We need the clear window of a mower's front light. It closes a slot in the nose of a trim frame and carries a potted LED strip, 6 mm wide, on its back.

Take the slot's centre as datum. The slot is about 165.8 mm wide and 7.8 mm high, through a wall 2.5 mm thick. The frame's face leans back 10 degrees toward the top. In plan it is nearly straight in the middle and curves back by about 6 mm at 82 mm to either side. The window may not stand out of that face, where branches would catch it. Behind the wall there is room for 5 mm.

It sees sun, rain, a garden hose and flying grit, but no load beyond a finger's push. 30,000 a year.

The window has to pass light, stay in one piece under grit and follow a curved, leaning face. Polycarbonate is clear and tough, and moulding gives the curve directly. Plain grades yellow and grow brittle in the sun, so it has to be a UV-stabilised one.

- It is 2.5 mm thick and set 0.4 mm behind the frame's face, so a branch slides past its edge.
- It is 164.4 mm long and 7.4 mm high. That leaves about 0.2 mm above and below for adhesive, and about 0.7 mm at each end.
- The end gap is larger because the gate is there: the mould feeds the strip from one end, and the vestige needs room.
- It is moulded on edge with 1 degree of draft on the ends. The front and back then need no slide.
- The plain back gives the LED strip a smooth face to be bonded to.

The model, in CadQuery:

```python
"""Lens, drawn in the mower's place: the slot's centre, on the frame's face, lies at (-296.5, 0, 191). The nose points to -x, and z is up."""

import math
import cadquery as cq

FRAME_WALL, FRAME_DRAFT, FRAME_Z = 2.5, 10, 205
FRAME = [(-294, 0), (-294, 45), (-293, 76), (-282, 92), (-258, 102), (-210, 114), (-168, 115), (-142, 105), (-114, 86), (-80, 86), (-30, 85), (5, 84), (28, 82), (38, 63), (39, 30), (39, 0)]
LENS_HALF, LENS_Z0, LENS_Z1 = 83, 187, 195
LENS_END_GAP = 0.8  # room for the gate's vestige at the end of the slot
DRAFT = 1


def tan(degrees):
    return math.tan(math.radians(degrees))


def whole(half):
    """The corners of a half outline's mirror image, then its own in reverse."""
    return [(x, -y, *rest) for x, y, *rest in half] + [p for p in half[::-1] if p[1]]


def ring(half, spans=4):
    """A smooth closed line round the control points of its +y half, in lengths of a few spans."""
    points = [cq.Vector(*p) for p in whole(half)]
    count = len(points)
    trios = [(points[k - 1], points[k], points[(k + 1) % count]) for k in range(count)]
    knots = [(a + b * 4 + c) * (1 / 6) for a, b, c in trios]
    slopes = [(c - a) * 0.5 for a, b, c in trios]
    starts = [*range(spans // 2, count, spans), count + spans // 2]
    return [
        cq.Edge.makeSpline(
            [knots[k % count] for k in range(a, b + 1)],
            tangents=[slopes[a % count], slopes[b % count]],
            parameters=[float(k) for k in range(b - a + 1)],
            scale=False,
        )
        for a, b in zip(starts, starts[1:])
    ]


def grown(half, by, z):
    """Control points moved outward in plan, and set to the height z."""
    points = [cq.Vector(*p) for p in whole(half)]
    out = []
    for k, (x, y) in enumerate(half):
        a, b = (points[k] - points[k - 1]).normalized(), (points[k + 1] - points[k]).normalized()
        step = cq.Vector(a.y + b.y, -a.x - b.x, 0) * (by / (1 + a.dot(b)))
        out.append((x + step.x, y - step.y if y else 0, z))
    return out


def stack(bottom, top):
    """A ruled loft between two flat closed lines."""
    caps = [cq.Face.makeFromWires(cq.Wire.assembleEdges(edges)) for edges in (bottom, top)]
    sides = [cq.Face.makeRuledSurface(p, q) for p, q in zip(bottom, top)]
    return cq.Workplane(obj=cq.Solid.makeSolid(cq.Shell.makeShell([*caps, *sides])))


def frame_wall(grow, z0=165, z1=240, draft=FRAME_DRAFT):
    """The recess frame's outline as a drafted block."""
    return stack(*(ring(grown(FRAME, grow + (FRAME_Z - z) * tan(draft), z)) for z in (z0, z1)))


x0, x1 = -305, -280
width = 2 * (LENS_HALF - LENS_END_GAP)
height = LENS_Z1 - LENS_Z0 - 0.6
narrowing = 2 * height * tan(DRAFT)

slot = (
    cq.Workplane("XY", origin=((x0 + x1) / 2, 0, LENS_Z0 + 0.3))
    .rect(x1 - x0, width)
    .workplane(offset=height)
    .rect(x1 - x0 - narrowing, width - narrowing)
    .loft(ruled=True)
)

lens = frame_wall(-0.4).cut(frame_wall(-FRAME_WALL - 0.4, 160)).intersect(slot)

result = lens
```
